The lowest cover of a delivery robot is also its front bumper. Coordinates are from the robot's axis, front at −y; heights from the floor.

- **Mounts:** four rubber mounts, 30 mm high, M4 thread below, under a chassis at 81 mm, at (±200, ±104).
- **Switches:** two plungers in front, tips at radius 253.5 mm, 62 mm high, at ±14°; stroke 4 mm. Fixed stops at radius 251 mm beside them take the blow.
- **Cover above:** radius 250 mm; its lower edge is at 103.5 mm at the sides and climbs 7.5° to the rear.
- **Tyres:** 165 × 45 mm at x = ±193, with brakes and clamps inboard to x = ±117, all moving 10 mm up and down.
- **Castors:** at (±98, ±160), sweeping a 56 mm radius.
- **Floor sensors:** radius 218 mm, at 0°, ±55° and 180°, 20 mm across.

It meets trolleys and mops. 200 a year.

One shallow dish does both jobs, vacuum formed from 3 mm ABS, which flexes and springs back. The walls draft 1.2° for release and the lower edge is rounded by 8 mm. Chassis height, mounts and wall put the underside at 81 − 30 − 3 = 48 mm.

To touch first, the front half is set 8 mm forward, so it stands about 7 mm ahead of the fixed cover. Its inner face is then some 0.4 mm from the plungers and 3 mm from the stops. A bump trips the switches and lands on the stops with about 1.5 mm of stroke left.

The floor is routed open where things move: 116 × 172 mm for each tyre with its brake and clamp, and 114 mm circles for the castors. Four 24 mm holes let the floor sensors look down.

The rim is trimmed along the cover's 7.5° slope, 0.5 mm below it. Four M4 screws from below hold the skirt, so it comes off by itself.

The model, in FreeCAD:

```python
"""Skirt."""

import math
import FreeCAD as App
import Part
from FreeCAD import Vector

BASE_R = 250
WALL = 3  # of every formed cover
SKIRT_Z, SKIRT_EDGE_R, SKIRT_DRAFT = 48, 8, 1.2
SKIRT_TOP, SKIRT_SLOPE = 103, 7.5  # its upper edge at the sides, climbing to the rear
SKIRT_NOSE = 8  # its front half stands ahead of the covers by more than the bumper's gap and stroke
CASTOR_X = 98
CASTOR_Y = 160
CASTOR_WELL, WHEEL_WELL_X, WHEEL_WELL_W, WHEEL_WELL_L = 114, 166, 116, 172  # openings in the skirt's floor
SKIRT_SCREW_X = 200
SKIRT_SCREW_Y = 104
CLIFF_R = 218
CLIFF_ANGLES = (-55, 0, 55, 180)
CLIFF_HOLE = 24
CLEAR = {3: 3.4, 4: 4.5, 5: 5.5, 6: 6.6, 8: 8.5, 10: 10.5}  # clearance holes
SIDES = (-1, 1)


def sin(angle):
    return math.sin(math.radians(angle))


def cos(angle):
    return math.cos(math.radians(angle))


def tan(angle):
    return math.tan(math.radians(angle))


def polar(radius, azimuth):
    return radius * sin(azimuth), -radius * cos(azimuth)


def corners(x, y):
    return [(i * x, j * y) for j in SIDES for i in SIDES]


def sloping(z, slope):
    """A plane through the robot's axis at z that climbs to the rear."""
    return App.Placement(Vector(0, 0, z), App.Rotation(Vector(1, 0, 0), slope))


def skirt_body(inset):
    low = SKIRT_Z + inset
    high = SKIRT_TOP + BASE_R * tan(SKIRT_SLOPE) + 10
    radius = [BASE_R - inset + (z - SKIRT_TOP) * tan(SKIRT_DRAFT) for z in (low, high)]
    # the rear half, its flat side on y = 0
    rear = Part.makeCone(*radius, high - low, Vector(0, 0, low), Vector(0, 0, 1), 180)
    edge = [e for e in rear.Edges
            if isinstance(e.Curve, Part.Circle) and abs(e.CenterOfMass.z - low) < 1e-4]
    rear = rear.makeFillet(SKIRT_EDGE_R - inset, edge)
    middle = [f.extrude(Vector(0, -SKIRT_NOSE, 0)) for f in rear.Faces
              if abs(f.CenterOfMass.y) < 1e-4]
    front = rear.mirror(Vector(0, -SKIRT_NOSE / 2, 0), Vector(0, 1, 0))
    return rear.multiFuse(middle + [front]).removeSplitter()


def floor_hole(x, y, diameter):
    return Part.makeCylinder(diameter / 2, 2 * WALL, Vector(x, y, SKIRT_Z))


def skirt_wells():
    wells = [floor_hole(x, y, CASTOR_WELL) for x, y in corners(CASTOR_X, CASTOR_Y)]
    for i in SIDES:
        corner = Vector(i * WHEEL_WELL_X - WHEEL_WELL_W / 2, -WHEEL_WELL_L / 2, SKIRT_Z)
        well = Part.makeBox(WHEEL_WELL_W, WHEEL_WELL_L, 2 * WALL, corner)
        upright = [e for e in well.Edges
                   if abs(e.Vertexes[0].Z - e.Vertexes[-1].Z) > WALL]
        wells.append(well.makeFillet(12, upright))
    return wells


skirt = skirt_body(0).cut(skirt_body(WALL))

above = Part.makeBox(4 * BASE_R, 4 * BASE_R, BASE_R, Vector(-2 * BASE_R, -2 * BASE_R, 0))
above.Placement = sloping(SKIRT_TOP, SKIRT_SLOPE)
skirt = skirt.cut(above)

holes = skirt_wells()
holes += [floor_hole(x, y, CLEAR[4]) for x, y in corners(SKIRT_SCREW_X, SKIRT_SCREW_Y)]
holes += [floor_hole(*polar(CLIFF_R, a), CLIFF_HOLE) for a in CLIFF_ANGLES]
skirt = skirt.cut(Part.makeCompound(holes))

result = skirt.removeSplitter()
Part.show(result)
```
